We need an end socket for the vertical guide rods of an icing machine's head, 200 a year.

The rod is 10 mm hardened steel. The socket goes into a 14 mm hole, right through a 12 mm HDPE shelf, and takes the rod's end from the shelf's inner face. It must hold the rod sideways without shake and stop it from sliding out through the shelf. Nothing may stand out of the shelf's outer face.

At the top of travel, the sliding block runs against two of these sockets. Its face has a recess 15.4 mm across round each rod, so only material outside that circle can meet it. The drive can push with 200 N, shared by the two. The full stroke leaves 1.5 mm between shelf and block for whatever you put there.

Dry kitchen air, with some sugar dust.

A blind, flanged socket does all three jobs, and it is a simple lathe part in ABS bar.

The body is 14.08 mm across, 0.08 mm over its hole, so it presses into the shelf and needs no glue. It is 12 mm long and ends flush with the outer face. A 2 mm floor closes it and keeps the rod in. The bore is 10.03 mm, close enough to hold the rod without shake, and 11.5 mm deep.

The flange is the end stop. At 18 mm across it reaches past the 15.4 mm recess and gives a contact ring of about 68 mm². With 100 N on each socket that is 1.5 MPa, which is low for ABS. A flange no wider than the recess would miss the block and let it strike somewhere else. Its height is the 1.5 mm that the stroke leaves.

Chamfers of 0.5 mm at the body's tip and the bore's mouth start the press fit and the rod.

CAD program (OpenSCAD, mm):

```openscad
// Z cup.

$fn = 96;

LEAD_IN = 0.5;
CUP_FLOOR = 2;
CUP_PLAY = 0.03;
LEDGE_T = 12;
Z_ROD_D = 10;
Z_CUP_D = 14;
Z_CUP_FLANGE = 18;
Z_CUP_LIP = 1.5;
Z_CUP_PRESS = 0.08;

rod_d = Z_ROD_D;
d = Z_CUP_D + Z_CUP_PRESS;
length = LEDGE_T;
flange = Z_CUP_FLANGE;
lip = Z_CUP_LIP;

r = (rod_d + CUP_PLAY) / 2;
c = LEAD_IN;

// A half section, from (radius, z) points, to revolve about z.
rotate_extrude()
    polygon([
        [0, -length],
        [d / 2 - c, -length],
        [d / 2, c - length],
        [d / 2, 0],
        [flange / 2, 0],
        [flange / 2, lip],
        [r + c, lip],
        [r, lip - c],
        [r, CUP_FLOOR - length],
        [0, CUP_FLOOR - length]
    ]);
```
